Keep a quad's left rear tyre from throwing mud at the rider and the load. Dimensions are in mm, from the rear rack's front bar on the machine's centre line: left, rearward, down.

- The wheel's axle is 145 rearward and 557 down. The tyre has a radius of 305, spans 290 to 540 left, and rises by 78 in a bump.
- Cover at least the tyre's inner 130, and run on behind the axle.
- The rack has three posts with M6 threads, whose ends are 28 down: at 215 and 310 left, 160 rearward, and at 310 left, 350 rearward.
- A deck panel ends at 156 left.
- In front, a footwell's end plate slopes at 62° and lies behind the fender. Its screw holes are at 200 and 420 left, 227 forward and 236 down.
- It must survive knocks from posts and boots, in sun and frost.
- 50 a year, in the machine's colour.

A fender this size gets knocked, so it should bend and spring back: PP, 3 mm thick and coloured through, so scratches don't show. Plain PP turns brittle near 0 °C and chalks in the sun, so order an impact copolymer with a UV stabiliser. At 50 a year an injection mould can't pay. Vacuum forming needs one cheap mould, but no face may undercut, so front and rear faces both slope outward toward the foot.

The fender is an arch from 158 to 455 mm left, which covers the tyre's inner 165 mm. The outer 85 mm stay bare and will throw some mud sideways. The top is flat and lies against the posts, 28 mm down. Beyond 335 mm it rolls down by 55 mm at the tip, which stiffens the free edge. Even there the tyre stays more than 80 mm away in a full bump.

Corners have large radii, 45 mm and more, so the sheet thins less there. It still stretches, along the arch and down over the mould's ends. So form the left and right fenders as one arch, inner edges together, and saw them apart: that saves two ends. About 0.87 m² of skin then comes from 0.50 m² of sheet over the mould, so a 3 mm sheet would average only 1.7 mm. Take 6 mm sheet, which leaves about 3.4 mm on average, and blow it up before it meets the mould, so that it thins evenly. Measure the corners of the first pair, where it is thinnest. The tail is trimmed 510 mm rearward. Three 6.6 mm holes take the posts' bolts, and two of 5.5 mm the footwell's screws.

The part in build123d (millimetres):

```python
"""Left rear fender."""

import math
from functools import cache
from build123d import *

Y = Vector(0, 1, 0)
Z = Vector(0, 0, 1)
UP = (Align.CENTER, Align.CENTER, Align.MIN)
CLEAR = {5: 5.5, 6: 6.6, 8: 9, 10: 11, 12: 13}  # clearance holes, ISO 273 medium, but fine for M12
SCREW_CLEAR = 5.5
RACK_BAR_X = (100, 215, 310)
SKIN_DROP = 28  # from a rack's middle plane to the top of the bodywork
FENDER_POSTS = [(RACK_BAR_X[1], 160), (RACK_BAR_X[2], 160), (RACK_BAR_X[2], 350)]
FENDER_T = 3
FENDER_IN = 158
REAR_FENDER = [(-235, -250), (-115, -SKIN_DROP), (410, -SKIN_DROP), (600, -250)]
REAR_CREASE, REAR_OUT, REAR_DROP, REAR_TAIL = 335, 455, 55, 510
LAP_X, LAP_UP = (200, 420), 16  # the screws between fender and footwell


def outline(corners, r=0):
    """A polygon; a corner's third number, or else r, is its radius."""
    with BuildSketch() as sk:
        Polygon(*[c[:2] for c in corners], align=None)
        for c in corners:
            if radius := c[2] if len(c) > 2 else r:
                fillet(sk.vertices().sort_by_distance((*c[:2], 0))[0], radius)
    face = sk.face()
    return face if face.normal_at().Z > 0 else -face


def drill(d, spots, along=Z, depth=None, reach=120):
    """Holes through (reach long, about each spot), or blind from each spot."""
    with Locations(*[Plane(Vector(p), z_dir=along) for p in spots]):
        Cylinder(d / 2, depth or reach, align=UP if depth else Align.CENTER, mode=Mode.SUBTRACT)


def block(low, high, r=0, mode=Mode.ADD):
    """A box between two corners, with edges of radius r."""
    solid = Solid.make_box(*(Vector(high) - Vector(low)), Plane(low))
    add(solid.fillet(r, solid.edges()) if r else solid, mode=mode)


def arch(profile, radii, insets, below):
    """An open profile whose sides are moved in by their insets, rounded, and closed along its foot."""
    pts = [Vector(p) for p in profile]
    lines = [(Z.cross((b - a).normalized()), a, inset) for a, b, inset in zip(pts, pts[1:], insets)]
    foot = (-Y, pts[0], -below)
    lines = [(n, n.dot(a) - inset) for n, a, inset in (foot, *lines, foot)]
    meet = lambda n, a, m, b: ((a * m.Y - b * n.Y) / (det := n.X * m.Y - n.Y * m.X), (n.X * b - m.X * a) / det)
    return outline([(*meet(*p, *q), r) for p, q, r in zip(lines, lines[1:], (0, *radii, 0))])


def skin(profile, shape, stations, wall=0, below=0):
    """A loft along x of arches in the y-z plane; shape(x) gives their insets and radii. With wall: the face that far inside."""
    faces = []
    for x in stations:
        (insets, radii), before, after = shape(x), shape(x - 0.01)[0], shape(x + 0.01)[0]
        insets = [i + wall * math.hypot(1, (b - a) / 0.02) for i, a, b in zip(insets, before, after)]
        faces.append(Plane.YZ.offset(x) * arch(profile, [r - wall for r in radii], insets, below))
    return Solid.make_loft([f.outer_wire() for f in faces], ruled=len(faces) == 2)


def spaced(first, last, count):
    return [first + (last - first) * k / (count - 1) for k in range(count)]


def rear_wing(x):
    s = max(x - REAR_CREASE, 0) / (REAR_OUT - REAR_CREASE)
    return (0, REAR_DROP * s ** 3, 0.6 * REAR_DROP * s ** 3), (45 + 25 * s ** 2, 90)


def fender_body(profile, wing, crease, out, wall=0, past=0):
    """A straight part and a wing that rolls off toward its tip; with wall and past, the room under it."""
    return skin(profile, wing, (FENDER_IN - past, crease), wall, past).fuse(skin(profile, wing, spaced(crease, out + past / 4, 25), wall, past))


def lap_holes(foot, top):
    """Where a footwell is screwed behind a fender's sloping face, and that face's outward normal."""
    up = Vector(0, top[0] - foot[0], top[1] - foot[1]).normalized()
    return [Vector(x, *foot) + up * LAP_UP for x in LAP_X], Vector(0, up.Z, -up.Y) * (1 if up.Y < 0 else -1)


@cache
def rear_fender():
    with BuildPart() as p:
        add(fender_body(REAR_FENDER, rear_wing, REAR_CREASE, REAR_OUT))
        add(fender_body(REAR_FENDER, rear_wing, REAR_CREASE, REAR_OUT, FENDER_T, 4), mode=Mode.SUBTRACT)
        block((0, REAR_TAIL, -300), (500, 700, 0), mode=Mode.SUBTRACT)
        drill(CLEAR[6], [(*at, -SKIN_DROP) for at in FENDER_POSTS], reach=20)
        drill(SCREW_CLEAR, *lap_holes(REAR_FENDER[0], REAR_FENDER[1]), reach=20)
    return p.part


result = rear_fender()
```
